Two of these hollow screws hold the solvent tubes in a bottle cap, so 40,000 are needed a year. Each goes into a 1/4-28 UNF port, threaded for 7 mm below its mouth and 5.5 mm across from there to a flat floor at 8.4 mm, and closes a loose ferrule that stands on that floor: a foot 5.1 mm across and 1.2 mm high, then a cone narrowing from 4.3 to 3.7 mm at 3.2 mm, round a tube of 3.2 mm. Bare fingers, which can give up to 0.3 N m, must make the grip at about 0.11 N m without choking the tube, and the screw is splashed by acetonitrile and methanol and autoclaved at 121 °C.

PFA resists the solvents and the autoclave, and unlike PTFE it can be injection moulded, which 40,000 a year call for. Split jaws form the thread; the sealing end comes from a seamless cavity.

That end is a 5.3 mm pilot with a hollow cone, 4.4 mm at its mouth. The cone narrows by 0.25 mm a side per millimetre against the ferrule's 0.15, so it touches the ferrule's tip first and closes it on the tube. The pilot then stands 0.6 mm above the ferrule's foot and lands on it after two thirds of a turn. That stop protects the tube only up to about 0.2 N m, where the PFA begins to yield. Fingers can exceed that by 0.1 N m, crush the pilot's narrow rim and drive the cone further onto the tube. The screw is therefore to be tightened by half a turn past the first touch and no further. That drives the cone 0.45 mm down over the ferrule, which then grips at about 0.11 N m, and leaves the pilot 0.15 mm above the foot. The cap's designer is asked to put this limit in the cap's instructions. Fingers that turn on at full strength in spite of it can still crush the rim.

The bore is 3.3 mm at the throat and opens to 4.4 mm at the head, which guides the tube in and lets the core pin draw. Three lobes reaching about 4.8 mm from the axis give fingers their hold. The head starts 3.3 mm above the port's mouth, so it never lands before the ferrule is closed.

The part in build123d (millimetres):

```python
"""Fitting."""

from build123d import *

UNF_D = 6.35
PORT_DEPTH = 8.4
MALE_THREAD = 5.6
TUBE_BORE = 3.3  # takes tube of 3.2 outside
HEAD_Z, LOBE_R, FLANK_R, HEAD_BORE = (3.3, 4.3, 9.9), 4.65, 3.2, 4.4
SCOOP_AT, SCOOP_R = 7.8, (4.65, 5.05)
NECK_D = 6.1
THREAD_TOP = 2.6
FERRULE_T = 1.2
FERRULE_L = 3.2
FERRULE_CONE = (4.3, 3.7)
PILOT_D, CONE_D, NIP = 5.3, 4.4, 0.6  # the fitting's hollow cone closes the ferrule for this travel, then lands on its foot; the user is to stop at half a turn, 0.15 short of it
CONE_SLOPE = (CONE_D - FERRULE_CONE[1]) / 2 / (FERRULE_L - FERRULE_T - NIP)
PILOT_Z = FERRULE_T + NIP - PORT_DEPTH
THROAT_Z = PILOT_Z + (CONE_D - TUBE_BORE) / 2 / CONE_SLOPE
FITTING_THREAD = (NIP - MALE_THREAD, THREAD_TOP)
PILOT_TOP = FITTING_THREAD[0] - 0.4


def outline(*points, rounds={}):
    """A closed outline in the open sketch; rounds gives corners, by their number, a radius."""
    Polygon(*points, align=None)
    for k, radius in rounds.items():
        fillet(vertices().sort_by_distance(points[k])[0], radius)


def lobed_screw(end, bore):
    """Three-lobed head on a 1/4-28 UNF shank; end and bore run up from the tip, outside and inside."""
    neck, under, top = HEAD_Z
    with BuildPart() as screw:
        with BuildSketch(Plane.XY.offset(neck)):
            RegularPolygon(FLANK_R, 3, major_radius=False)
            RegularPolygon(LOBE_R, 3, major_radius=False, rotation=60, mode=Mode.INTERSECT)
        extrude(amount=top - neck, taper=0.6)
        with Locations((0, 0, neck)), PolarLocations(SCOOP_AT, 3, start_angle=60):
            Cone(*SCOOP_R, top - neck, align=(Align.CENTER, Align.CENTER, Align.MIN), mode=Mode.SUBTRACT)
        fillet(edges().group_by(Axis.Z)[-1], 0.2)
        with BuildSketch(Plane.XZ):
            outline((NECK_D / 2, neck), (LOBE_R + 0.2, neck), (LOBE_R + 0.2, under))
        revolve(axis=Axis.Z, mode=Mode.SUBTRACT)
        with BuildSketch(Plane.XZ):
            outline(*end, (UNF_D / 2, THREAD_TOP), (NECK_D / 2, THREAD_TOP + 0.2), (NECK_D / 2, neck), (0, neck))
        revolve(axis=Axis.Z)
        with BuildSketch(Plane.XZ):
            outline(*bore, (TUBE_BORE / 2 + 0.09, under), (HEAD_BORE / 2, top), (0, top))
        revolve(axis=Axis.Z, mode=Mode.SUBTRACT)
    return screw.part


end = [(0, PILOT_Z), (PILOT_D / 2, PILOT_Z), (PILOT_D / 2, PILOT_TOP), (UNF_D / 2, FITTING_THREAD[0])]  # outside of the pilot, up to the thread

result = lobed_screw(end, [(0, PILOT_Z), (CONE_D / 2, PILOT_Z), (TUBE_BORE / 2, THROAT_Z)])
```
